On the level ends of a slat conveyor, a carton standing to one side can tilt a slat until a runner under its end comes down; this strip is what the runner then slides on, dry, at 0.52 m/s. The runner is moulded in nylon with 30% glass fibre. Its sole is about 2 mm wide and 10 mm long, passes 198 to 200 mm from the belt's middle and may bring down up to 42 N, and the slats themselves end at 203 mm. The strip lies on a steel foot 412 mm long that reaches from 196 mm to a guide wall at 235 mm, with a 2.7 mm radius in the corner, and is held by two M6 screws with 18 mm washers, 306 mm apart and 214 mm from the middle. The same screws clamp the foot to the frame. Each machine has one on both sides at infeed and discharge, so belts arrive from either end; 1600 a year, in cardboard dust.

The strip has to let a nylon runner slide without oil, so it is UHMW polyethylene, cut from 2 mm sheet. The pressure is low: 42 N on 2 x 10 mm is about 2 N/mm². At 0.52 m/s, though, pressure times speed is 1.1 N/mm² · m/s, some ten times the 0.1 or so that dry UHMW polyethylene bears in steady sliding. Even averaged over any one spot, which a 10 mm sole covers once in every 38 mm of belt, it is 0.3. So the strip stands a heavy carton at the side now and then; a steady stream of them would overheat it, and the glass in the runners would speed its wear.

It is 410 mm long and 44 mm wide, from 188 to 232 mm off the belt's middle. The outer edge stops just short of the radius in the foot's corner, so the strip lies flat. The inner edge lies 10 mm inside the runner, but the foot ends 2 mm inside it, and the last 8 mm of the strip hang free and bend under a load. So the runner has 2 mm to wander.

The screws sit off the strip's centreline, on the outer side. Their washers begin 205 mm from the belt's middle, 2 mm beyond the ends of the slats.

Two round holes, 6.6 mm for M6, would leave the strip only 0.6 mm to grow between the screws. Polyethylene grows about 0.17 mm per metre and kelvin more than steel, so 306 mm uses that up when the strip is 12 K warmer than when it was fitted, and then it would bow up towards the runners. So only one hole is round. The other is a slot 10.2 x 14 mm along the strip, round a steel sleeve 10 mm across, 6.6 mm in the bore and 2.2 mm long. The screw, secured with thread locker, clamps the foot through the sleeve, and the strip can slide 2 mm either way under the washer, enough for 38 K.

Each end is milled to a bevel 40 mm long and 1.2 mm deep, so that a lowered runner rides up instead of catching. With both ends bevelled, one part turned round serves either side and either direction of travel. The washers start 43 mm from the ends, on the flat.

CAD program (CadQuery, mm):

```python
"""Level wear strip. x = 0 is the row of screws, 214 from the belt's middle, and x points to the guide wall; y runs along the belt; z = 0 is the sliding face."""

import cadquery as cq

CLEAR = {6: 6.6, 8: 9, 10: 11, 12: 13.5, 14: 14.5, 16: 18}
LEAD_IN_L, LEAD_IN = 40, 1.2  # bevel at both ends: length, depth
STRIP_T = 2
STRIP_X = (188, 232)
STRIP_SCREW_X = 214
LEVEL_STRIP_L = 410
STRIP_SCREW_END = 52
SLEEVE_SLOT = (14, 10.2)  # length, width: round a steel sleeve 10 across, so that the strip can grow

length = LEVEL_STRIP_L

result = (
    cq.Workplane("YZ", origin=(STRIP_X[0] - STRIP_SCREW_X, 0, 0))
    .polyline([
        (-length / 2, -STRIP_T),
        (length / 2, -STRIP_T),
        (length / 2, -LEAD_IN),
        (length / 2 - LEAD_IN_L, 0),
        (-length / 2 + LEAD_IN_L, 0),
        (-length / 2, -LEAD_IN),
    ])
    .close()
    .extrude(STRIP_X[1] - STRIP_X[0])
    .copyWorkplane(cq.Workplane("XY"))
    .pushPoints([(0, -length / 2 + STRIP_SCREW_END)])
    .hole(CLEAR[6])
    .pushPoints([(0, length / 2 - STRIP_SCREW_END)])
    .slot2D(*SLEEVE_SLOT, 90)
    .cutThruAll()
)
```
